The front wheel of a robot's metal track runs free and turns the track round. Requirements for the wheel, with its axis and mid-plane as datum:

- It turns on two ball bearings, 4 × 9 × 4 mm, on an M4 screw. Their inner rings are held apart by a spacer 12.5 mm long and 5.8 mm across. The screw's clamp must not pass through the balls.
- Track links have a 10.65 mm pitch, with pin centres 1.6 mm above the face that runs on the wheel. No link should fold more than 25° against the next.
- Each link has a central guide horn, 3 mm wide at its root and 4.4 mm high, pointing at the axis.
- A screw head lies 28.5 mm behind the axis.
- Radial load is up to 150 N, indoors and dry. The track rubs on the rim.
- Two per robot, 1,000 a year.

Folding under 25° needs a rim of at least 45 mm, and the screw head allows less than 57 mm. I take 50 mm, where the links fold 22.6° and the head is 3.5 mm away.

The wheel is turned from 6061-T6 bar. It weighs about 96 g, where steel would weigh 280 g. Black anodising hardens the rim against the links.

A groove 4.6 mm wide and 5.5 mm deep guides the horns, with 0.8 mm on each side and 1.1 mm below. The width of 20.5 mm equals the spacer and both bearings.

The bearing seats are 8.99 mm for a press fit and 4.1 mm deep. That leaves a web of 12.3 mm, 0.2 mm shorter than the spacer, so the screw clamps the inner rings on the spacer and the outer rings stay unloaded. The 7.8 mm bore clears the spacer by 1 mm all round.

The part in CadQuery (millimetres):

```python
"""Idler."""

import cadquery as cq

BEARING_684 = (4, 5.6, 9, 4)
IDLER_D = 50
IDLER_CHAMFER = 0.3
IDLER_SEAT = BEARING_684[2] - 0.01  # press fit for the 684 bearings
IDLER_SEAT_L = BEARING_684[3] + 0.1  # they are pressed in on a pilot, by both rings, until they meet the spacer, so the axle's clamp spares their balls
IDLER_SPACER = (5.8, 4.2, 12.5)  # outside, bore, length
IDLER_W = IDLER_SPACER[2] + 2 * BEARING_684[3]
GROOVE_W, GROOVE_DEPTH, IDLER_BORE = 4.6, 5.5, 7.8

idler = (
    cq.Workplane("XY")
    .cylinder(IDLER_W, IDLER_D / 2)
    .faces(">Z")
    .workplane()
    .cboreHole(IDLER_BORE, IDLER_SEAT, IDLER_SEAT_L)
    .faces("<Z")
    .workplane()
    .cboreHole(IDLER_BORE, IDLER_SEAT, IDLER_SEAT_L)
    .faces("<Z or >Z")
    .edges()
    .chamfer(IDLER_CHAMFER)
)
groove = (
    cq.Workplane("XY")
    .circle(IDLER_D)
    .circle(IDLER_D / 2 - GROOVE_DEPTH)
    .extrude(GROOVE_W / 2, both=True)
)

result = idler.cut(groove)
```
